- Job: lets a bolt be tightened right through a hollow tube of a robot's welded frame without caving in the tube's walls.
- Tube: mild steel, 60 mm high, walls of 3 or 5 mm. The narrowest is 40 mm wide, with 28 mm of flat on top. Its holes are drilled to suit.
- Bolt: M8, class 8.8, upright through the tube's middle, tightened to 16 kN.
- Both ends finish level with the tube's top and bottom, where bolt heads and sheets bear.
- Outdoors; the frame is painted after welding.
- Needed: 320 a year.

All of the bolt's 16 kN should pass through this piece and none through the tube's walls. I saw it from S235 tube, 14 mm outside and 9 mm inside, which gives an M8 bolt free passage. The section is 90 mm², so the stress is 16,000 / 90 = 177 MPa, under the steel's 235 MPa. A 12 mm tube with the same bore has only 49 mm² and would yield.

The length is 60 mm, the tube's own height, so both ends come level and the bolt head bears on solid metal. Mild steel lets it be welded into the frame at both ends, which also keeps water out of the tube. Two square cuts finish it. Turning would add cost without a use, because neither diameter needs a fit.

The model, in OpenSCAD:

```openscad
// Crush sleeve.

$fn = 96;

RAIL_H = 60;
SLEEVE_D = 14;
SLEEVE_BORE = 9;
eps = 0.01;

module make_ring(outer, bore, z0, z1) {
    translate([0, 0, z0])
        difference() {
            cylinder(d = outer, h = z1 - z0);
            translate([0, 0, -eps])
                cylinder(d = bore, h = z1 - z0 + 2 * eps);
        }
}

make_ring(SLEEVE_D, SLEEVE_BORE, 0, RAIL_H);
```
